- The driven gear under a slowly turning table. It also clamps the table's bearing.
- Datum: the bearing's lower face and axis; depths run downward.
- Mating pinion: 20 teeth, module 0.5, 20° pressure angle, centre 15.1 mm away, from 1.4 to 7.2 mm deep. The table turns at half its speed.
- Bearing inner ring: 15 mm bore, 17.9 mm outside. The gear must press on this ring only.
- A fixed plate, 0.8 mm thick with a 21.6 mm hole, lies under the outer ring.
- Table spindle: ends 0.15 mm above the datum, with a 12 mm bore. Inside, two opposite ribs 1.5 mm wide join a central post with a pilot hole for an ST2.9 × 9.5 screw.
- The motor's face is 11.2 mm deep.
- Torque up to 0.055 N m, both ways; quiet, and no upkeep.
- 200,000 a year.

Half the pinion's speed means 40 teeth, 20 mm on the pitch circle. The peak torque puts 0.055 N m / 10 mm = 5.5 N on a tooth. At 4 mm face width that is about 7 MPa at its root, so plastic will do. Acetal runs quietly with little wear, and injection moulding forms teeth, boss and keyways in one go.

The teeth begin 1.8 mm down, which clears the fixed plate by 1 mm, and they lie wholly within the pinion's width. A 17.6 mm boss passes through the plate's hole and presses on the inner ring alone. Since the spindle ends short, the screw always clamps the ring between table and gear.

A ring-shaped spigot, 11.84 mm across and 2.5 mm high, centres the gear in the spindle. Two slots in it fit over the ribs and carry the torque, so the screw needn't. Below, a recess 4 mm deep hides the screw's head and leaves a web of 1.8 mm.

The model, in CadQuery:

```python
"""Pan gear. Its z runs up from the gear's lower face; the datum, the bearing's lower face, lies at z = 5.8."""

from math import acos, cos, pi, radians, sin, tan
import cadquery as cq

DRAFT = 1
BIG_CLEAR = 3.2
BEARING_W = 5
LUG_Z = 61.2
LUG_T = 1.8
DECK_Z = LUG_Z + LUG_T
BEARING_Z = DECK_Z - BEARING_W
MODULE = 0.5
GEAR_TEETH = 40
BACKLASH = 0.1
GEAR_Z, GEAR_W, GEAR_WEB, RACE_D = 52.2, 4, 1.8, 17.6
SPINDLE_BORE, KEY_W = 12, 1.5


def polar(r, angle):
    return r * cos(radians(angle)), r * sin(radians(angle))


def teeth(count):
    """Involute spur gear outline, 20 degrees, with a tooth on +x."""
    pitch = MODULE * count / 2
    base, tip, root = pitch * cos(radians(20)), pitch + MODULE, pitch - 1.25 * MODULE
    involute = lambda r: tan(acos(min(base / r, 1))) - acos(min(base / r, 1))
    half = lambda r: (pi / 2 / count - BACKLASH / 4 / pitch + involute(pitch) - involute(r)) * 180 / pi
    radii, step = (root, pitch - 0.7 * MODULE, pitch, pitch + MODULE / 2, tip), 360 / count
    outline = cq.Workplane("XY").moveTo(*polar(root, -half(root)))
    for at in (k * step for k in range(count)):
        outline = (
            outline.spline([polar(r, at - half(r)) for r in radii[1:]], includeCurrent=True)
            .lineTo(*polar(tip, at + half(tip)))
            .spline([polar(r, at + half(r)) for r in radii[-2::-1]], includeCurrent=True)
        )
        if at < (count - 1) * step:
            outline = outline.lineTo(*polar(root, at + step - half(root)))
    return outline.close()


SPIGOT_H = 2.5


def make_pan_gear():
    top = BEARING_Z - GEAR_Z
    race = cq.Workplane("XY", origin=(0, 0, GEAR_W)).circle(RACE_D / 2).extrude(top - GEAR_W)
    spigot = SPINDLE_BORE / 2 - 0.08
    ring = (
        cq.Workplane("XZ")
        .polyline([
            (spigot - 1.5, top),
            (spigot, top),
            (spigot, top + SPIGOT_H - 0.4),
            (spigot - 0.4, top + SPIGOT_H),
            (spigot - 1.5, top + SPIGOT_H),
        ])
        .close()
        .revolve(360, (0, 0, 0), (0, 1, 0))
    )
    # takes the spindle's two ribs
    keyway = (
        cq.Workplane("XY", origin=(0, 0, top))
        .rect(KEY_W + 2 * 0.07, 2 * (spigot + 1))
        .extrude(SPIGOT_H, taper=-2)
    )
    depth = top - GEAR_WEB
    pocket = (
        cq.Workplane("XY")
        .circle((RACE_D - 3.2) / 2 + depth * tan(radians(DRAFT)))
        .extrude(depth, taper=DRAFT)
    )
    return (
        teeth(GEAR_TEETH)
        .extrude(GEAR_W)
        .union(race)
        .union(ring)
        .cut(keyway)
        .cut(pocket)
        .faces("<Z")
        .workplane(origin=(0, 0, 0))
        .hole(BIG_CLEAR)
    )


result = make_pan_gear()
```
